- Holds a small shelf with an infrared receiver above a robot's deck. One a year, for indoor use.
- Datum: deck surface at the axis of the mast's only fixing, an M3 screw that stands 18 mm out of the deck. It takes a nut and a 9 mm washer, which must be reachable.
- Shelf: its underside is 53 mm above the deck. Two 1.7 × 8 mm tapping screws come down through its 3 mm thickness, 16 mm to the left and right of the axis.
- A three-core ribbon, about 3.3 mm wide, drops from the receiver and must pass through the mast from back to front.
- People will pick up the robot by the shelf: 7.4 N upward.

A U-shaped strap answers all of this: two legs under the shelf's screws, a bar for the nut, and a 28 mm opening for the ribbon and a spanner. One piece is printed in PA12, lying on its side so that the layers run along the legs and a pull doesn't part them.

The strap is 10 mm deep and 2.4 mm thick. When the robot is lifted, the bar sees 7.4 × 32 / 4 = 59 N mm. Across the screw hole, ignoring the rib, that is about 9 MPa, which is low for PA12.

A rib, 3.6 mm wide and 1.6 mm high, runs round the outside. It thickens the leg tops to 4 mm, so the 1.3 mm pilot holes lie near the middle of the material; in the strap alone they would break out. A round 9 mm foot lifts bar and rib clear of the deck, so the mast stands on one flat face.

The part in build123d (millimetres):

```python
"""Mast."""

from build123d import *

UP = (Align.CENTER, Align.CENTER, Align.MIN)
M3_HOLE = 3.4
MAST_W, MAST_H, MAST_DEPTH, MAST_T, MAST_R = 33, 53, 10, 2.4, 4
MAST_RIB_W, MAST_RIB_H, MAST_FOOT_D, MAST_FOOT_H = 3.6, 1.6, 9, 3
SHELF_SCREW_Y = 16
SHELF_HOLE = 2.2
SHELF_PILOT_D = 1.3
SHELF_HOLES = {SHELF_HOLE: [(0, -SHELF_SCREW_Y), (0, SHELF_SCREW_Y)]}


def mast_outline(grow):
    """The U's outside, grown or shrunk all round but for its top."""
    with BuildSketch() as outline:
        with Locations((0, MAST_H)):
            Rectangle(MAST_W + 2 * grow, MAST_H - MAST_FOOT_H + grow, align=(Align.CENTER, Align.MAX))
        fillet(outline.vertices().group_by(Axis.Y)[0], MAST_R + grow)
    return outline.sketch


with BuildPart() as mast:
    for grow, depth in ((0, MAST_DEPTH), (MAST_RIB_H, MAST_RIB_W)):  # the strap, then the rib round it
        with BuildSketch(Plane.YZ):
            add(mast_outline(grow))
            add(mast_outline(-MAST_T), mode=Mode.SUBTRACT)
        extrude(amount=depth / 2, both=True)
    rounded = [e for e in mast.edges() if e.center().Z < MAST_H - 0.1 and abs(abs(e.center().X) - MAST_DEPTH / 2) < 0.01]
    fillet(rounded, 0.6)
    Cylinder(MAST_FOOT_D / 2, MAST_FOOT_H + 1, align=UP)
    Cylinder(M3_HOLE / 2, MAST_FOOT_H + MAST_T, align=UP, mode=Mode.SUBTRACT)
    with Locations(*[(x, y, MAST_H) for x, y in SHELF_HOLES[SHELF_HOLE]]):
        Hole(SHELF_PILOT_D / 2, 6.5)

result = mast.part
```
